A 1.5 kW motor at 1,420 rpm drives a fan shaft through one A-section V-belt, and the fan's pulley has a datum diameter of 270 mm. Design the pulley for the motor, 2,000 a year, so that the fan runs at 450 to 500 rpm. The motor's shaft is 24 mm in diameter and 50 mm long from its shoulder, with an 8 mm wide key standing 3 mm proud; the belt's middle plane lies 21 mm from the shoulder, and the pulley must slide on by hand over the fitted key and stay put.

A datum diameter of 90 mm gives 1,420 / 3 = 473 rpm. For an A belt on so small a pulley the groove is 34°. It is 12 mm deep, in a rim 20 mm wide and 96.6 mm across.

The torque is 1,500 / 149 = 10 N·m, or 840 N at the shaft's surface, which the key carries easily. The keyway is broached 8.07 mm wide, a sliding fit, so the pulley goes over the key without filing. It rises 3.3 mm above the bore and leaves 0.3 mm over the key.

A 50 mm boss reaches out to 1 mm short of the shaft's end. It gives the bore 40 mm of length and leaves room beside the rim for an M8 set screw, which presses on the key.

I turn it from cast iron bar: at this size a casting pattern saves little.

The part in CadQuery (millimetres):

```python
"""Motor pulley. Z = 0 is the belt's middle plane, 21 mm from the shaft's shoulder; Z points toward the motor."""

from math import radians, tan
import cadquery as cq

MOTOR_SHAFT = 24
KEYWAY_RISE = 3.3
MOTOR_KEYWAY = 8.07  # the pulley slides over the motor's key: DIN 6885, the middle of 8 D10
BELT_W = 11
BELT_TOP = 3.3
MOTOR_PULLEY, PULLEY_W, GROOVE_DEEP = 90, 20, 12  # datum diameter
GROOVE_ANGLE = 34  # ISO 4183
BOSS_D, BOSS_FROM, BOSS_TO, SET_SCREW_Z = 50, -28, 12, -19
BOSS_L = BOSS_TO - BOSS_FROM


def belt_half_width(depth):
    return BELT_W / 2 + (BELT_TOP - depth) * tan(radians(GROOVE_ANGLE / 2))


top = MOTOR_PULLEY / 2 + BELT_TOP
groove = (
    cq.Workplane("XZ")
    .polyline([(top - depth, s * belt_half_width(depth)) for depth, s in ((-1, -1), (-1, 1), (GROOVE_DEEP, 1), (GROOVE_DEEP, -1))])
    .close()
    .revolve(360, (0, 0), (0, 1))
)

# Bore, keyway, and an M8 thread for the set screw over the key.
keyway_top = MOTOR_SHAFT / 2 + KEYWAY_RISE
bore = cq.Workplane("XY", origin=(0, 0, BOSS_FROM)).circle(MOTOR_SHAFT / 2).extrude(BOSS_L)
keyway = (
    cq.Workplane("XY", origin=(0, keyway_top / 2, BOSS_FROM))
    .rect(MOTOR_KEYWAY, keyway_top)
    .extrude(BOSS_L)
)
set_screw = cq.Workplane("XZ", origin=(0, 0, SET_SCREW_Z)).circle(4).extrude(-BOSS_D)

result = (
    cq.Workplane("XY")
    .circle(top)
    .extrude(PULLEY_W / 2, both=True)
    .union(cq.Workplane("XY", origin=(0, 0, BOSS_FROM)).circle(BOSS_D / 2).extrude(BOSS_L))
    .cut(groove)
    .cut(bore.union(keyway))
    .cut(set_screw)
)
```
